We need 60 end fittings a year that give a furnace tube of stainless 310, 40 mm outside and 34 mm bore, a KF40 joint (ISO 2861) at its loading end. From the joint face, a centring ring 41 mm across enters 2 mm, and a clamp grips a 55 mm rim with a 15° back and reaches 6 mm behind the face; a loop of rod, 39 mm across, lies inside the ring and must not slip into the tube. Sample boats 33 mm wide, with a round underside of 17 mm radius, slide through; the tube is pumped to 0.1 mbar, and the rubber seal, 122 mm outside the furnace wall, should stay under an estimated 150 °C.

The joint is opened at every run but the tube end never is, so this is a standard KF40 face on a short neck that is welded to the tube. Turned 310 matches the tube's steel.

The neck repeats the tube, 40 mm outside and 34 mm inside, so boats meet no step at the weld. Vacuum stresses its 3 mm wall by 0.1 × 20 / 3 = 0.7 MPa.

The rim is 55 mm across and 3 mm thick at its edge, with the 15° back that the clamp wedges on. The recess is 41.2 mm wide and 2.5 mm deep, so the centring ring does not touch its floor. That floor narrows to the 34 mm bore, and the ledge holds back the 39 mm loop by 2.5 mm a side.

The whole piece is 20 mm long. This puts the weld 14 mm behind the clamp, away from the sealing face.

The part in FreeCAD (millimetres):

```python
"""Tube flange."""

from math import radians, tan

import FreeCAD as App
import Part
from FreeCAD import Vector

TUBE_D = 40
TUBE_WALL = 3
TUBE_BORE = TUBE_D - 2 * TUBE_WALL
FLANGE_L = 20
KF = {40: (55, 41.2, 47, 70), 25: (40, 26.2, 32, 55)}  # ISO 2861: rim, recess; the clamp's bore and outside


def profile(*points):
    """Half section (r, z) of a round piece."""
    corners = [Vector(r, 0, z) for r, z in points]
    return Part.Face(Part.makePolygon(corners + corners[:1]))


def kf_face(size, bore, neck, z=0, way=1):
    """Half section of a KF flange from its bore round to its neck: the face at z, the back toward way."""
    rim, recess = KF[size][0] / 2, KF[size][1] / 2
    points = [(bore / 2, 2.5), (recess, 2.5), (recess, 0), (rim, 0), (rim, 3), (neck / 2, 3 + (rim - neck / 2) * tan(radians(15)))]
    return [(r, z + way * depth) for r, depth in points]


FLANGE_FACE = kf_face(40, TUBE_BORE, TUBE_D)  # KF40 flange

flange = profile(*FLANGE_FACE, (TUBE_D / 2, FLANGE_L), (TUBE_BORE / 2, FLANGE_L)).revolve(Vector(0, 0, 0), Vector(0, 0, 1), 360)

result = flange
Part.show(result)
```
